On the top deck of an indoor drone stands a radio positioning module with a compass, which needs a cover that radio passes and that doesn't disturb the compass; 100 a year. From the cover's centre, the module is 28 x 22 mm and sits 6 mm to the rear, and its screw heads end 18.2 mm above the deck; three M2 screws come up through the deck by 2.4 mm on a 26.6 mm radius, 120 degrees apart, one straight ahead. A connector begins 28 mm behind the centre and payload screws lie 38 mm ahead of it. The propellers' four round openings in the deck come within 27.4 mm of the centre at the front left and right, and within 31.7 mm at the rear left and right. People will lean on it with 70 N.

Radio and compass rule out metal, so I print this cover in PETG. It is a cone 53.5 mm across at the foot and 48 at the top, 22.5 mm high. That clears the module's corners inside and the connector behind, and the foot stays 0.7 mm short of the front propellers' openings, so it can't grow.

The wall is 1.2 mm and the roof 2 mm, because the roof takes the hand. Spread over its 46 mm span, 70 N gives about 7 MPa and bends it by about half a millimetre, with 2.3 mm free above the module's screws.

The screws sit almost in line with the wall, so three round-nosed lugs stand out 4.4 mm at the foot and fade into the wall towards the top. Each has a 3 mm hole, 5.5 mm deep, for a threaded insert. Inside, 6 mm bosses rise from the foot until the sloping wall takes them in, about 16 mm up. The piece prints upside down on its top, and so nothing needs support.

CAD program (CadQuery, mm):

```python
"""Cap."""

from math import sqrt
import cadquery as cq

M2 = 2
LEAD_IN = 0.3  # widens the mouths of the insert holes, on the radius
CAP_FOOT_D = 53.5
CAP_TOP_D = 48
CAP_H = 22.5
CAP_EDGE_R = 2
CAP_WALL = 1.2
CAP_ROOF = 2  # bears a hand
CAP_LUGS = 3
LUG_ROWS = [(0, 4.4, 6.5), (20.5, -0.05, 2)]  # height, how far a lug stands out of the wall, half its width with the blends
LUG_CURVE = [(0.28, 0.78), (0.47, 0.35), (0.7, 0.08)]  # from its round nose into the blend: shares of that half width and of that stand
CAP_SCREW_R = 26.6
CAP_BOSS_D = 6
INSERT_WALL = 0.5
INSERT_HOLE_DEPTH = 5.5

foot, top = CAP_FOOT_D / 2, CAP_TOP_D / 2
inside_h = CAP_H - CAP_ROOF

rows = []
for z, proud, half in LUG_ROWS:
    wall = foot - (foot - top) * z / CAP_H
    root = sqrt(wall**2 - half**2) - 0.05
    flank = [(sqrt(wall**2 - (across * half) ** 2) + out * proud, across * half) for across, out in LUG_CURVE] + [(root, half)]
    row = (
        cq.Workplane("XY", origin=(0, 0, z))
        .spline([(x, -y) for x, y in flank[::-1]] + [(wall + proud, 0)] + flank)
        .lineTo(root - 3, 0)
        .close()
    )
    rows.append(row.val())
lug = cq.Workplane(obj=cq.Solid.makeLoft(rows))

bosses = (
    cq.Workplane("XY")
    .polarArray(CAP_SCREW_R, -90, 360, CAP_LUGS)
    .circle(CAP_BOSS_D / 2)
    .extrude(CAP_H)
)
room = (
    cq.Workplane("XZ")
    .polyline([
        (0, 0),
        (foot - CAP_WALL, 0),
        (foot - CAP_WALL - (foot - top) * inside_h / CAP_H, inside_h),
        (0, inside_h),
    ])
    .close()
    .revolve(360, (0, 0), (0, 1))
    .cut(bosses)
)

cap = (
    cq.Workplane("XZ")
    .polyline([(0, 0), (foot, 0), (top, CAP_H), (0, CAP_H)])
    .close()
    .revolve(360, (0, 0), (0, 1))
    .faces(">Z")
    .edges()
    .fillet(CAP_EDGE_R)
)
for i in range(CAP_LUGS):
    cap = cap.union(lug.rotate((0, 0, 0), (0, 0, 1), -90 + i * 360 / CAP_LUGS))
cap = (
    cap.cut(room)
    .copyWorkplane(cq.Workplane("YX"))
    .polarArray(CAP_SCREW_R, 180, 360, CAP_LUGS)
    .cskHole(M2 + 2 * INSERT_WALL, M2 + 2 * (INSERT_WALL + LEAD_IN), 90, INSERT_HOLE_DEPTH)
)

result = cap
```
